Two castings of a robot arm bolt together face to face, and something has to centre one on the other. With the joint face as datum, each casting has a round recess 104 mm in diameter and 6 mm deep. Behind each recess is an 84 mm way, through which six motor cables and an 8 mm air hose run; leave them at least 70 mm.

The arm is set in steps of 30°, so the centring must work at every step. Twelve screws clamp the faces and carry the load by friction. Two 8 mm pins, in holes reamed for the ordered step, fix the angle. The faces must close fully. Fitters assemble the joint by hand. We need 100 a year.

With recesses on both sides, a loose ring can do the centring. Neither casting then needs a raised spigot, which would cost stock and get in the way when its face is machined. A plain ring also fits at any angle, so the same ring serves every 30° step. It leaves the angle free; the two pins fix that.

It is turned from 6061 tube, outside 103.94 mm. That is 0.06 under the recess, close enough to centre and loose enough to push in by hand. The height is 11.8 mm against 12 for the two recesses, so the ring can never hold the faces apart.

The bore is 80 mm, which leaves a 12 mm wall that will not go oval in handling, and more than the 70 mm that the cables need. All edges have a 0.5 mm chamfer, so the ring starts easily and does not cut a cable.

CAD program (CadQuery, mm):

```python
"""Pilot ring."""

import cadquery as cq

LEAD_IN = 0.5
SLIP = 0.06  # off the recess's diameter

ROOT_PILOT = 104
ROOT_REGISTER = 6
ROOT_WAY = 84

# centres one casting on the other; z = 0 is the joint face
ring = (
    cq.Workplane("XY", origin=(0, 0, -ROOT_REGISTER))
    .circle((ROOT_PILOT - SLIP) / 2)
    .circle((ROOT_WAY - 4) / 2)
    .extrude(2 * ROOT_REGISTER - 0.2)
    .edges("%CIRCLE")
    .chamfer(LEAD_IN)
)

result = ring
```
